- Job: ties two neighbouring legs of a welded robot stand, near the floor, at mid height or at the top.
- Legs: 100 mm square tube, corner radius 10, standing 556 mm apart between centres. Each is turned 45 degrees, so that a flat face looks diagonally at the rail.
- The rail's middle line runs 36 mm outside the line through the leg centres. Nothing may stand more than 67 mm outside that line.
- Some rails carry an upright post at mid length, above, below or both: 50 mm across the rail and 130 mm along it.
- Load: when the robot's waist drive peaks at 2,450 N m, each rail end sees about 450 N m to and fro in the upright plane.
- Dust and splashes; painted together with the frame.
- 5,000 a year.

The rail has to stay stiff in the upright plane and meet two diagonal faces without packing pieces. I take S235 hollow section, 130 mm high, 50 wide and 4 thick: it welds well and needs only a saw.

The section modulus is about 40 cm³, so 450 N m gives 11 MPa. Strength is ample; the height is there for stiffness. The 50 mm width matches the posts, so their welds run along flush sides.

Both ends are mitred at 45 degrees and lie flat on the leg faces. On the middle line the length is 487 mm: 556 less about 35 at each end. The ends land at least 13 mm from the legs' edges, clear of the 10 mm corner radius. The outer side ends up 61 mm outside the leg centres, within the limit.

CAD program (FreeCAD, mm):

```python
"""Rail. x runs along it and z up; the origin is its middle, 36 outside the line through the leg centres, and -y looks outward."""

import math
import FreeCAD as App
import Part
from FreeCAD import Vector

LEG = 100
RAIL_H, RAIL_D, RAIL_WALL, RAIL_R, RAIL_AT = 130, 50, 4, 8, 314
RAIL_LENGTH = 2 * (RAIL_AT - LEG / math.sqrt(2))
width = RAIL_D
height = RAIL_H
wall = RAIL_WALL
radius = RAIL_R
length = RAIL_LENGTH
mitred = True


def rounded_bar(width, height, radius, half_length):
    """A bar along x, centred on the origin, with its long edges rounded."""
    bar = Part.makeBox(2 * half_length, width, height, Vector(-half_length, -width / 2, -height / 2))
    return bar.makeFillet(radius, [e for e in bar.Edges if e.BoundBox.XLength > half_length])


half_length = length / 2 + width * mitred
tube = rounded_bar(width, height, radius, half_length).cut(
    rounded_bar(width - 2 * wall, height - 2 * wall, radius - wall, half_length)
)
if mitred:
    # 45 degree ends, longest on the outward side
    outline = Part.makePolygon([
        Vector(-length / 2 - width, -width, -height),
        Vector(length / 2 + width, -width, -height),
        Vector(length / 2 - width, width, -height),
        Vector(-length / 2 + width, width, -height),
        Vector(-length / 2 - width, -width, -height),
    ])
    tube = tube.common(Part.Face(outline).extrude(Vector(0, 0, 2 * height)))

result = tube
Part.show(result)
```
